A welding cable, 14 mm over its rubber jacket, runs up the outside of a robot's lower arm. It flexes at the joints above and below, and it must not creep along the arm or chafe.

Hold it at two places. Each is a flat machined pad, 47.3 mm across the arm and 17.3 mm along it, with two M5 threads 9 mm deep, 14 mm either side of the pad's centre. The cable crosses the centre, running along the arm between the threads. It has to be possible to take it out without pulling its end through. Hot spatter lands here. We use 800 a year.

Spatter would mark a plastic clip, so I mill a small saddle from 6061-T6. It bridges the cable and screws down flat on the pad, and lifts off to free the cable sideways.

The block is 42 by 14 mm and 18 high, inside the pad all round. Its slot is 14 mm wide with a round top, and 13.4 deep, so the jacket is squeezed by 0.6 mm when the block seats. The block stops on the pad, so a heavy hand on the screws can't crush the cable.

Over the slot 4.6 mm of metal remains, 3.6 mm at its rounded ends, and 4.25 mm between the slot and each 5.5 mm screw hole. The corners are rounded by 5 mm.

The squeezed jacket works against the slot's edges at both ends as the cable flexes, and sharp edges would chafe it. So I round them by 1 mm, all round the slot at each end, which leaves the full squeeze on the 12 mm between.

The part in CadQuery (millimetres):

```python
"""Cable clamp."""

import cadquery as cq

CLEARANCE = {3: 3.4, 4: 4.5, 5: 5.5, 6: 6.6, 8: 9, 10: 11}
WELDING_CABLE = 14

CLAMP_SPAN = 28
SADDLE_W, SADDLE_END, SQUEEZE, SLOT_ROUND = 14, 7, 0.6, 1
SADDLE_H = 18

r = WELDING_CABLE / 2
slot_z = r - SQUEEZE

block = (
    cq.Workplane("XY")
    .box(CLAMP_SPAN + 2 * SADDLE_END, SADDLE_W, SADDLE_H, centered=(True, True, False))
    .edges("|Z")
    .fillet(5)
)

slot = (
    cq.Workplane("XZ")
    .moveTo(-r, -r)
    .lineTo(-r, slot_z)
    .threePointArc((0, slot_z + r), (r, slot_z))
    .lineTo(r, -r)
    .close()
    .extrude(SADDLE_W, both=True)
)
block = block.cut(slot)

# the slot's edges at both ends, where the jacket flexes
block = (
    block.faces("<Y or >Y")
    .edges(cq.selectors.BoxSelector((-r - 1, -SADDLE_W, 0.1), (r + 1, SADDLE_W, SADDLE_H - 0.1)))
    .fillet(SLOT_ROUND)
)

result = (
    block.copyWorkplane(cq.Workplane("XY", origin=(0, 0, SADDLE_H)))
    .pushPoints([(CLAMP_SPAN / 2, 0), (-CLAMP_SPAN / 2, 0)])
    .hole(CLEARANCE[5])
)
```
